A hospital robot looks for obstacles with infrared sensors behind its shell. Each needs a dark window, flush with the shell, which also carries the sensor.

Datum: middle of the window's outer face; z outward, y up the wall.
- Shell: 3 mm, gently curved; opening 15.2 × 31.2 mm with 3.1 mm corners, up to 0.3 mm larger in places. The window goes in from behind and must seal.
- Sensor: its ears' front faces lie in a plane through y = 10.5, z = −20.5, tipped so that the beam falls 30° from z. Two 3.2 mm holes, 37 mm apart, for 2.9 × 6.5 tapping screws from behind.
- Its lens, 8.4 × 26 mm, stands 2.8 mm forward. Nothing but the window may cross the beam.
- The sensor weighs 4 g and must be replaceable.
- Wiped with disinfectant. 3,000 a year.

Three thousand a year carry a mould, and one moulding in infrared-clear black PC can be pane and bracket at once.

The pane is 15 × 36 mm and 3.7 mm deep, with 0.6° of draft. Ears 9 mm wide reach above and below it, behind the shell. They start 0.7 mm behind its inner face, which leaves room for the bond and the curve. A pocket from the back thins the pane to 1.6 mm for the beam. At 30° the 26 mm lens takes up 30 mm of the pane's height (26 / cos 30°); the pocket's floor has 31.8 mm, of which 30.9 mm is flat. Its edges are rounded by only 0.4 mm, as 0.8 mm would reach into the beam at the lower end. A 31 mm pane, to suit the 31.2 mm opening, would leave a floor of 26.8 mm, and the lower edge of that opening would cut about 0.6 mm off the beam. The shell's designer is therefore asked for an opening 36.2 mm high, without which this pane doesn't go in.

Two round posts, 5.6 mm thick, run back along the beam to the sensor's ears: about 7 mm long above and 28 mm below, which sets the 30° dip. Because pocket and posts all lie along the beam, the back of the mould draws in that direction; a slide frees the upper end. Pilot holes of 2.4 mm leave 1.6 mm of wall for the screws.

CAD program (CadQuery, mm):

```python
"""Sensor window."""

import cadquery as cq

WINDOW = (15, 36, 3)  # for a shell opening 36.2 high, which clears the whole beam
WINDOW_DEEP = 3.7
WINDOW_WALL = 1.6
SENSOR_PITCH = 37
SENSOR_DIP, SENSOR_SEAT = 30, (10.5, -20.5)  # the beam's dip from z in degrees; y and z of the point midway between the sensor's holes
WINDOW_POCKET, WINDOW_EARS, WINDOW_POST, WINDOW_PILOT = 10, (9, -26, 27), 5.6, (2.4, 6.5)  # ears: width, from, to; posts for the sensor's screws
SIDES = (1, -1)

BEHIND_WINDOW = cq.Plane(cq.Location((0, *SENSOR_SEAT), (SENSOR_DIP, 0, 0)))
SENSOR_EARS = [(0, side * SENSOR_PITCH / 2) for side in SIDES]


def rounded(w, h, r):
    return cq.Sketch().rect(w, h).vertices().fillet(r).reset()


def make_sensor_window():
    """Its back is drawn along the sensor's beam, with two posts that the sensor is screwed to."""
    (w, h, r), (ear, low, high), beam = WINDOW, WINDOW_EARS, BEHIND_WINDOW.zDir
    back, slant, draft = -WINDOW_DEEP - WINDOW_WALL, beam * (1 / beam.z), 0.6
    seats = cq.Workplane(BEHIND_WINDOW).pushPoints(SENSOR_EARS)

    posts = seats.circle(WINDOW_POST / 2).extrude(SENSOR_PITCH, taper=-draft)
    posts = posts.cut(
        cq.Workplane("XY", origin=(0, 0, back)).box(
            2 * SENSOR_PITCH, 2 * SENSOR_PITCH, 2 * SENSOR_PITCH, centered=(True, True, False)
        )
    )

    profiles = [
        rounded(
            WINDOW_POCKET + 2 * wider, h - 2 * WINDOW_WALL - 1 + 2 * wider, r - WINDOW_WALL + wider
        ).moved(cq.Location(cq.Vector(0, -0.5, -WINDOW_WALL) - slant * deep))
        for deep, wider in ((0, 0), (WINDOW_DEEP, 0.1))
    ]
    pocket = (
        cq.Workplane("XY")
        .placeSketch(*profiles)
        .loft(ruled=True)
        .faces(">Z")
        .edges()
        .fillet(WINDOW_WALL / 4)  # small, so that the floor is flat across the beam
    )

    window = (
        cq.Workplane("XY", origin=(0, 0, -WINDOW_DEEP))
        .placeSketch(rounded(w, h, r))
        .extrude(WINDOW_DEEP, taper=draft)
    )
    for outline, y in (  # ears that lie behind the shell
        (rounded(w, h, r), 0),
        (rounded(ear, high - low, r), (low + high) / 2),
    ):
        face = outline.faces().val().moved(cq.Location(cq.Vector(0, y, -WINDOW_DEEP)))
        window = window.union(cq.Workplane(obj=cq.Solid.extrudeLinear(face, slant * -WINDOW_WALL)))

    d, depth = WINDOW_PILOT
    pilots = cq.Workplane(BEHIND_WINDOW).pushPoints(SENSOR_EARS).circle(d / 2).extrude(depth)
    return window.cut(pocket).union(posts).cut(pilots)


result = make_sensor_window()
```
